Two of these cover the top of a high-voltage bay, one on each side of a fixed rain gutter, and a fitter must be able to lift either straight out once the roof is off. With the origin at the middle of the bay on the frame's top plane, the gutter's flank stands at x 38 mm from 3 to 65 mm up, the frame's end face is at x 521 and its posts reach y ±949; M6 threads wait at x 203.2, y ±917. The cabinet's headers leave y ±958 free and the roof is 66 mm up; the part carries only its own weight over live bars, must not leave an open gap at the gutter, and 300 a year are needed.

The cover rests on the frame along three edges, but beside the gutter it has to span about 1,800 mm alone. It is 2 mm mild steel, laser cut, bent once and powder coated.

That one bend does two jobs. A lip, 30 mm high, stands along the free edge, 1 mm from the gutter, and makes a long narrow gap instead of an open one. It also stiffens the edge: half of the lid's 15 kg, about 75 N, then sags it by some 2 mm. The lip is upright, so the lid still lifts straight out.

The flat part runs from x 39 to 521 and is 1,898 mm long, level with the posts and 9 mm clear of the headers at each end. Two screws hold it, in 8 mm holes that give M6 screws 1 mm of play all round.

CAD program (build123d, mm):

```python
"""Bay lid."""

from math import atan2, cos, degrees, radians, sin, tan
from build123d import *

THIN = 2
GUTTER_W = 76
BAY_X = 521
BAY_Y = 941
POST = (76, 50)
POST_Y = 924
POST_BACK = POST_Y + POST[1] / 2
SCREW_PITCH = 203.2
LID_SCREW_X, LID_SCREW_Y, LID_EDGE, LID_LIP = SCREW_PITCH, BAY_Y - 24, GUTTER_W / 2 + 1, 30  # each half lifts out beside the gutter once its roof is off


def polar(start, length, angle):
    return start[0] + length * cos(radians(angle)), start[1] + length * sin(radians(angle))


def heading(start, end):
    return degrees(atan2(end[1] - start[1], end[0] - start[0]))


O = (0, 0)
CUT = Mode.SUBTRACT


def front(y):
    """The plane of x and z at y; it extrudes toward -y."""
    return Plane.XZ.offset(-y)


def across(axis, at):
    return {"x": Plane.YZ.offset(at), "y": front(at), "z": Plane.XY.offset(at)}[axis]


def run(section, axis, start, end, mode=Mode.ADD):
    """Extrudes a section along an axis; it is drawn in the other two, in the order x, y, z."""
    extrude(across(axis, start) * section, amount=end - start, dir=[float(axis == a) for a in "xyz"], mode=mode)


def boss(d, axis, start, end, places=(O,), mode=Mode.ADD):
    with BuildSketch() as circles:
        with Locations(*places):
            Circle(d / 2)
    run(circles.sketch, axis, start, end, mode)


def holes(d, axis, start, end, places=(O,)):
    boss(d, axis, start, end, places, CUT)


def outline(*corners):
    """A face through corners (u, v), or (u, v, radius) where rounded."""
    ends, edges = [], []
    for before, here, after in zip(corners[-1:] + corners[:-1], corners, corners[1:] + corners[:1]):
        p = Vector(*here[:2])
        if len(here) < 3 or not here[2]:
            ends.append((p, None, p))
            continue
        a, b = (Vector(*before[:2]) - p).normalized(), (Vector(*after[:2]) - p).normalized()
        half = radians(a.get_angle(b)) / 2
        ends.append((p + a * (here[2] / tan(half)), p + (a + b).normalized() * (here[2] / sin(half) - here[2]), p + b * (here[2] / tan(half))))
    for (start, middle, end), following in zip(ends, ends[1:] + ends[:1]):
        if middle is not None:
            edges.append(Edge.make_three_point_arc(start, middle, end))
        if (following[0] - end).length > 1e-6:
            edges.append(Edge.make_line(end, following[0]))
    return Face(Wire(edges))


def folded(path, t, r=None):
    """The section of a sheet t thick that lies to the left of path, bent at inside radius r (t if not given)."""
    r = r or t
    ways = [heading(a, b) for a, b in zip(path, path[1:])]
    near, far = [], []
    for p, a, b in zip(path, ways[:1] + ways, ways + ways[-1:]):
        turn = (b - a + 180) % 360 - 180
        near.append((*p, turn and r + t * (turn > 0)))
        far.append((*polar(p, t / cos(radians(turn / 2)), a + turn / 2 + 90), turn and r + t * (turn < 0)))
    return outline(*near, *reversed(far))


def both(*values):
    return [s * v for v in values for s in (-1, 1)]


def grid(us, vs):
    return [(u, v) for u in us for v in vs]


with BuildPart() as part:
    run(folded([(LID_EDGE, LID_LIP), (LID_EDGE, 0), (BAY_X, 0)], THIN), "y", -POST_BACK, POST_BACK)
    holes(8, "z", 0, THIN, grid([LID_SCREW_X], both(LID_SCREW_Y)))

result = part.part
```
